- Hollow shaft of a robot joint's motor: 3600 rpm, 2.6 N m at peak.
- Datum: the rear face of the front bearing; plus is toward the gear.
- Bearings 25 × 37 × 7 mm at 0 to 7 and −33 to −26 mm.
- Magnet rotor, 27 mm bore, −24.5 to −1.5 mm.
- Seal lips: 25 mm across between 7.5 and 11.5 mm, 22 mm across at about 38 mm.
- Gear input, 24 mm bore with a flat, 13.5 to 23.5 mm.
- Brake hub, 24 mm bore with a flat, −46 to −36 mm; encoder ring, 23 mm bore, behind it.
- A 16 mm cable tube runs through and turns slowly. A 15 × 21 × 4 mm bearing in the shaft's rear end, −49.7 to −45.7 mm, steadies it.
- Grease in front, dry behind. 2400 a year.

Torque hardly matters. With an 18 mm bore, the 24 mm gear seat sees 2600 × 12 / 22 270 = 1.4 MPa. What counts is that seven parts run true and two seals don't wear the shaft. I turn it from C45, harden the seal tracks, and grind the nose, gear seat and both journals in one setting.

The bore clears the cable tube by 1 mm all round and opens to 21 mm at the rear for its bearing.

Diameters step down from a 28.6 mm collar, so parts slide on from both ends. The front bearing stands on one side of the collar and the rotor on the other. The rotor's seat is 26.96 mm, which leaves a film for adhesive, and its end is the shoulder for the rear bearing.

Gear input and brake hub each get a flat 0.5 mm deep. A keyway would cut further into a wall only 3 mm thick.

The part in build123d (millimetres):

```python
"""Large motor shaft. Z points toward the gear; Z = 0 lies 29.5 mm in front of the brief's datum, which is at Z = -29.5."""

import math
from types import SimpleNamespace
from build123d import *

BOND = 0.02  # film of retaining compound


def polar(r, angle):
    return r * math.cos(math.radians(angle)), r * math.sin(math.radians(angle))


def circle_of(count, d, start=0):
    return [polar(d / 2, start + 360 * k / count) for k in range(count)]


def broken(profile):
    """Corners (r, z) or (r, z, chamfer) as a plain outline."""
    points = []
    for before, corner, after in zip([profile[-1], *profile], profile, [*profile[1:], profile[0]]):
        if len(corner) == 2:
            points.append(corner)
        else:
            points += [tuple(c + (o - c) * corner[2] / math.dist(corner[:2], other[:2]) for c, o in zip(corner[:2], other)) for other in (before, after)]
    return points


def section(profile):
    return Face(Wire.make_polygon([(r, 0, z) for r, z in broken(profile)]))


def block(x0, x1, y0, y1, z0, z1):
    return Solid.make_box(x1 - x0, y1 - y0, z1 - z0, Plane((x0, y0, z0)))


PILOT_LENGTH = 5.5
BEARING_BORE, BEARING_D, BEARING_WIDTH = SHAFT_BEARING = 25, 37, 7  # 6805
TUBE_END, TUBE_BEARING_D, TUBE_BEARING_WIDTH = TUBE_BEARING = 15, 21, 4  # 6702
SHAFT_END = 24
FLAT_DEPTH = 0.5
ROTOR_BORE = 27
RING_BORE = 23
SPLINE_RECESS = 4
TIE_LENGTH = 25
TIE_THREAD = 6
BRAKE_WIDTH = 12
PILLAR = 18
BOARD = 1.6
ENCODER_DISC = 1.8
ENCODER_HUB = 6.5
ENCODER_GAP = 1.3  # one ring on each side of the board, set by a gauge 0.4 off its reader


def cartridge(**sizes):
    j = SimpleNamespace(**sizes)
    j.mount_circle, j.flange_d = j.d + j.mount + 4, j.d + 2 * j.mount + 7
    j.pocket_d, j.tie_circle = j.flange_d + 1.4, j.d - 6.5
    j.race, j.race_depth = (j.boss + j.output - 2) / 2, j.roller / math.sqrt(2)
    j.cup_rear, j.boss_rear = j.boss - j.cup, j.boss - 4
    j.spline_front, j.spline_rear = j.cup_rear + j.teeth, j.cup_rear - SPLINE_RECESS
    j.floor, j.tie_seat = j.spline_rear - 9.5, j.spline_front + TIE_THREAD - TIE_LENGTH
    j.stack_front = j.floor + j.nest - 0.5 - j.end_turns
    j.stack_rear = j.stack_front - j.stack
    j.rear_bearing = j.stack_rear - j.end_turns - 0.5 + j.nest
    j.housing_end = j.rear_bearing - 6.5
    j.back = j.housing_end - 3
    j.brake_end = j.back - BRAKE_WIDTH
    j.board = j.back - PILLAR
    j.board_d, j.lead_r = j.d - 2, j.d / 2 - 4.5
    j.shaft_front, j.shaft_rear = j.boss_rear - 1, j.board + ENCODER_GAP + ENCODER_DISC + 0.7
    j.tube_front, j.tube_rear = j.output + PILOT_LENGTH + 1.5, j.board - BOARD - ENCODER_GAP - ENCODER_HUB
    j.mount_spots, j.tie_spots = circle_of(j.mounts, j.mount_circle, 180 / j.mounts), circle_of(j.ties, j.tie_circle, 180 / j.ties)
    j.output_spots, j.dowel_spots, j.pin_spots = circle_of(8, j.output_circle, 22.5), circle_of(1, j.output_circle), circle_of(1, j.mount_circle, 180)
    j.pillar_spots, j.brake_spots = circle_of(3, j.pillar_circle, 180), circle_of(3, j.brake_d - 5.5, 30)
    return j


LARGE = cartridge(name="Large", gear=25, ratio=120, rpm=3600, d=85, flange=6, output=28, race_d=70, roller=5, cup_d=62.5, cup=32, boss=16, teeth=10, mounts=16, mount=3, pin=3,
                  recess_d=68, boss_d=34, gear_seat=24, nose=22, nose_seal=28, shaft_bore=18, tube_seat=16.5, tube_body=16,
                  ties=18, pillar_circle=76, screw=6, output_circle=50, stator_d=69, rotor_d=44, stack=23, end_turns=4, nest=3, brake_d=66, bundle=4,
                  motor=1.4, amps=9.5, gauge=16, brake=1.5, rated=125, peak=217, tilt=156)


def shaft_flats(j):
    """For wave generator and brake: distance from the axis, and ends."""
    return [(j.gear_seat / 2 - FLAT_DEPTH, j.cup_rear, j.spline_front), (SHAFT_END / 2 - FLAT_DEPTH, j.brake_end + 1.1, j.back - 0.5)]


def shaft_seats(j):
    """What is ground in one setting, as diameter and ends: the nose for its seal, the wave generator's seat and both k5 journals."""
    return [(j.nose, j.spline_front, j.shaft_front), (j.gear_seat + 0.01, j.cup_rear, j.spline_front), (BEARING_BORE + 0.01, j.floor, j.cup_rear), (BEARING_BORE + 0.01, j.back - 0.5, j.rear_bearing)]


def shaft_profile(j, stock=0):
    nose, gear, journal, _ = (d / 2 + stock for d, _, _ in shaft_seats(j))
    end, seat, ring, bearing = SHAFT_END / 2 - BOND, ROTOR_BORE / 2 - BOND, RING_BORE / 2 - BOND / 2, TUBE_BEARING_D / 2 - 0.005 - stock
    (_, encoder, brake), floor, shoulder = shaft_flats(j)[1], j.shaft_rear + TUBE_BEARING_WIDTH, TUBE_BEARING_D / 2 - 0.8
    bore, lead_in = j.shaft_bore / 2, (BEARING_BORE - j.gear_seat) / 5
    return [(bore, j.shaft_front), (nose, j.shaft_front, 0.6), (nose, j.spline_front), (gear, j.spline_front, 0.4), (gear, j.cup_rear), (journal, j.cup_rear, lead_in), (journal, j.floor),
            (14.3, j.floor), (14.3, j.stack_front), (seat, j.stack_front), (seat, j.rear_bearing, 0.3), (journal, j.rear_bearing), (journal, brake, 0.4), (end, brake), (end, encoder, 0.2),
            (ring, encoder), (ring, j.shaft_rear, 0.3), (bearing, j.shaft_rear, 0.3), (bearing, floor), (shoulder, floor), (shoulder, floor + 1), (bore, floor + 1)]


j = LARGE

with BuildPart() as shaft:
    revolve(section(shaft_profile(j)), Axis.Z)
    add([block(flat, 15, -10, 10, *ends) for flat, *ends in shaft_flats(j)], mode=Mode.SUBTRACT)

result = shaft.part
```
